This part houses the springs that help a robot lift its lower arm. The datum is where its pivot axis crosses its long axis, with z toward the arm.

Three nested springs push forward against it, the outer one at z = 250. They are 188, 140 and 102 outside, of 20, 15 and 11 mm wire, and each inner one starts 6 mm further back. A 32 mm pull rod leaves forward through them and must stay straight. It runs in two bushes, 36 outside and 30 long, behind a 42 × 7 wiper. The outer spring's rear end starts at z = −110. At z = −150 a round lid closes the back with eight M8 screws on a 212 circle.

The part swings on two 22 mm pins in bushes, 25 outside and 20 long, between supports 248 apart. The springs push with up to 26 kN. The hall is dusty. 300 a year.

A closed pot with pivots, a stepped floor and a long inner guide is natural for a casting, here ductile iron over a single core that comes out at the open back.

The bore is 196, which leaves the outer spring 4 mm all round. The wall is 18 mm thick, so the lid's M8 threads fit into its rim. The front wall is 16 mm, and its floor has three steps. Each is a pilot inside one spring, and the outer two also seat the next, which keeps the springs apart.

The rod's bushes sit at the two ends of a boss 96 mm long. It reaches back inside the inner spring and adds only 4 mm outside.

The pivot bosses are about 66 across at their ends and 242 over both faces, with 3 mm to each support. Each bush has 20 mm of metal around it, and 13 kN on 22 × 20 mm is 30 MPa. Four M10 holes in the front wall serve the fixture and are plugged later.

CAD program (FreeCAD, mm):

```python
"""Balancer drum."""

import math
import FreeCAD as App
import Part
from FreeCAD import Vector

DRAFT = 1
UP = Vector(0, 0, 1)
DOWN = Vector(0, 0, -1)
FAR = Vector(0, 1, 0)
SIDES = (-1, 1)
PITCH = {3: 0.5, 4: 0.7, 5: 0.8, 6: 1, 8: 1.25, 10: 1.5, 12: 1.75, 16: 2, 20: 2.5, 24: 3}
LEAD_IN = 0.8


def outline(corners):
    """A closed wire in the XZ plane through corners (x, z) or (x, z, radius)."""
    points = [Vector(c[0], 0, c[1]) for c in corners]
    bends = []
    for k, c in enumerate(corners):
        p = points[k]
        if len(c) == 2:
            bends.append((p, p, p))
            continue
        r = c[2]
        a = (points[k - 1] - p).normalize()
        b = (points[(k + 1) % len(points)] - p).normalize()
        half = a.getAngle(b) / 2
        reach = r / math.tan(half)
        mid = p + (a + b).normalize() * (r / math.sin(half) - r)
        bends.append((p + a * reach, mid, p + b * reach))

    edges = []
    for c, (start, mid, end), following in zip(corners, bends, bends[1:] + bends[:1]):
        if len(c) > 2:
            edges.append(Part.Arc(start, mid, end).toShape())
        edges.append(Part.LineSegment(end, following[0]).toShape())
    return Part.Wire(edges)


def spun(profile, point=Vector(0, 0, 0), out=UP):
    """A half section (radius, height), revolved."""
    solid = Part.Face(outline(profile)).revolve(Vector(0, 0, 0), UP, 360)
    solid.Placement = App.Placement(point, App.Rotation(UP, out))
    return solid


def barrel(d, length, point, out=FAR, edge=3):
    """A cast barrel about point, drafted both ways from its middle."""
    r = d / 2 - length / 2 * math.tan(math.radians(DRAFT))
    return spun([(0, -length / 2), (r, -length / 2, edge), (d / 2, 0), (r, length / 2, edge), (0, length / 2)], point, out)


def ring(count, r, z, start=0):
    """Points of a bolt circle."""
    angles = [math.radians(start + k * 360 / count) for k in range(count)]
    return [Vector(r * math.cos(a), r * math.sin(a), z) for a in angles]


def tapped(size, depth, points, out, through=False):
    """What tapped holes take away. A blind thread is drilled three pitches deeper."""
    r = size / 2
    profile = [(0, 0), (r, 0), (r, -depth)]
    if through:
        profile += [(0, -depth)]
    else:
        core, end = r - PITCH[size] / 2, -depth - 3 * PITCH[size]
        profile += [(core, -depth), (core, end), (0, end)]
    return [spun(profile, p, out) for p in points]


def bored(d, depth, point, out):
    """An H7 seat with a lead-in."""
    r = d / 2
    return spun([(0, 0), (r + LEAD_IN, 0), (r, -LEAD_IN), (r, -depth), (0, -depth)], point, out)


DRUM_HALF = 121
DRUM_R = 116
DRUM_BORE = 196
DRUM_BACK = -150
DRUM_FRONT = 270
DRUM_FLOOR = 250
DRUM_BOLT_R = 106
SPRING_STEP = 6
SPRINGS = {"Outer spring": dict(wire=20, outer=188),
           "Middle spring": dict(wire=15, outer=140),
           "Inner spring": dict(wire=11, outer=102)}
SPRING_PILOTS = [(spring["outer"] - 2 * spring["wire"] - 2, k * SPRING_STEP) for k, spring in enumerate(SPRINGS.values(), 1)]
TRUNNION_BUSH = (25, 26)
ROD_GUIDE_L, ROD_BUSH_D, ROD_WIPER = 96, 36, (42, 7)
ROD_GUIDE_Z = DRUM_FRONT - ROD_GUIDE_L
DRUM_PLUGS = tapped(10, DRUM_FRONT - 4 - DRUM_FLOOR, ring(4, 82, DRUM_FRONT - 4, start=45), UP, True)  # the fixture's holes
DRUM_TAPS = tapped(8, 16, ring(8, DRUM_BOLT_R, DRUM_BACK, start=22.5), DOWN)
DRUM_HOLES = [*DRUM_PLUGS, *DRUM_TAPS,
              bored(ROD_BUSH_D, ROD_GUIDE_L, Vector(0, 0, DRUM_FRONT), UP),
              bored(*ROD_WIPER, Vector(0, 0, DRUM_FRONT), UP),
              *(bored(*TRUNNION_BUSH, Vector(0, s * DRUM_HALF, 0), Vector(0, s, 0)) for s in SIDES)]


def drum_skin():
    body = spun([(0, DRUM_BACK), (DRUM_R, DRUM_BACK), (DRUM_R, DRUM_FRONT - 4, 22), (34, DRUM_FRONT - 4), (32, DRUM_FRONT), (0, DRUM_FRONT)])
    return body.fuse(barrel(70, 2 * DRUM_HALF, Vector(0, 0, 0), edge=1))


def drum_room():
    pilots = [(d / 2, DRUM_FLOOR - z) for d, high in SPRING_PILOTS for z in (high - SPRING_STEP, high)]
    return spun([(0, DRUM_BACK - 10), (DRUM_BORE / 2, DRUM_BACK - 10), (DRUM_BORE / 2, DRUM_FLOOR, 3), *pilots, (28, pilots[-1][1], 4),
                 (26, ROD_GUIDE_Z, 2), (15, ROD_GUIDE_Z), (15, DRUM_FRONT + 10), (0, DRUM_FRONT + 10)])


drum = drum_skin().cut(drum_room())
for hole in DRUM_HOLES:
    drum = drum.cut(hole)

result = drum.removeSplitter()
Part.show(result)
```
